This small gear runs in both stages of a planetary reducer, three to a stage, in the motors of a pen plotter.

- It meshes with a sun of 12 teeth and a fixed ring of 42, module 0.4, pressure angle 20 degrees. Its axis lies 5.4 mm from the sun's.
- It turns on a fixed pin 2 mm in diameter and 3 mm long.
- Between the carrier it lies on and the next part above there are at least 3.1 mm.
- The neighbouring planets' axes are 9.35 mm away.
- The output torque is limited to 0.04 N m. Over three pins at 5.4 mm that is 2.5 N on each planet, half at either mesh; if one planet carries all, 3.7 N at a mesh.
- Speed on the pin: up to about 3,200 rpm, with a little grease.
- Dust-free, room temperature.
- 18 a year.

Ring and sun fix the tooth count: (42 − 12) / 2 = 15. At module 0.4 a tooth is only 0.63 mm thick, which is too fine for sintered powder, and 18 gears don't pay for a mould or a hob. They are printed in tough resin with the teeth upright, so that the layers don't step the flanks.

The face is 3 mm wide, the pin's full length, and leaves at least 0.1 mm of end play. If one planet carries the whole load, a tooth sees 3.7 / (3 × 0.4 × 0.29) = 11 N/mm², which is low for this material.

The bore is 2.2 mm, 0.2 mm over the pin, so a slightly tight print still turns. From bore to tooth root 1.4 mm of rim remain. Each tooth is thinned by 0.04 mm, which gives 0.08 mm of backlash with a mate cut the same way. The tips reach 6.8 mm across, well clear of the next planet.

CAD program (build123d, mm):

```python
"""Planet."""

import functools
import math
from build123d import *

MODULE = 0.4
PLANET = 15
BACKLASH = 0.08
GEAR_W = 3
PLANET_PIN = 2
UP = (Align.CENTER, Align.CENTER, Align.MIN)
BOTH = (1, -1)


@functools.cache
def teeth(count, tip, root, thin):
    """An involute wheel with a tooth on +x; thin is what each tooth gives up to backlash."""
    angle = math.radians(20)
    base = MODULE * count / 2 * math.cos(angle)

    def flank(r, tooth, side):
        roll = math.acos(min(base / r, 1))
        half = (math.pi * MODULE / 2 - thin) / (MODULE * count) + math.tan(angle) - angle - math.tan(roll) + roll
        turn = 2 * math.pi * tooth / count + side * half
        return r * math.cos(turn), r * math.sin(turn)

    start = max(base, root)
    with BuildSketch() as wheel:
        with BuildLine():
            for k in range(count):
                for side in BOTH:
                    ThreePointArc(*[flank(r, k, side) for r in (start, (start + tip) / 2, tip)])
                    if root < start:
                        Line(flank(root, k, side), flank(start, k, side))
                Line(flank(tip, k, -1), flank(tip, k, 1))
                Line(flank(root, k, 1), flank(root, k + 1, -1))
        make_face()
    return wheel.sketch


def spur(count):
    return teeth(count, MODULE * (count / 2 + 1), MODULE * (count / 2 - 1.25), BACKLASH / 2)


@functools.cache
def make_planet():
    with BuildPart() as planet:
        extrude(spur(PLANET), amount=GEAR_W)
        Cylinder(PLANET_PIN / 2 + 0.1, GEAR_W, align=UP, mode=Mode.SUBTRACT)
    return planet.part


result = make_planet()
```
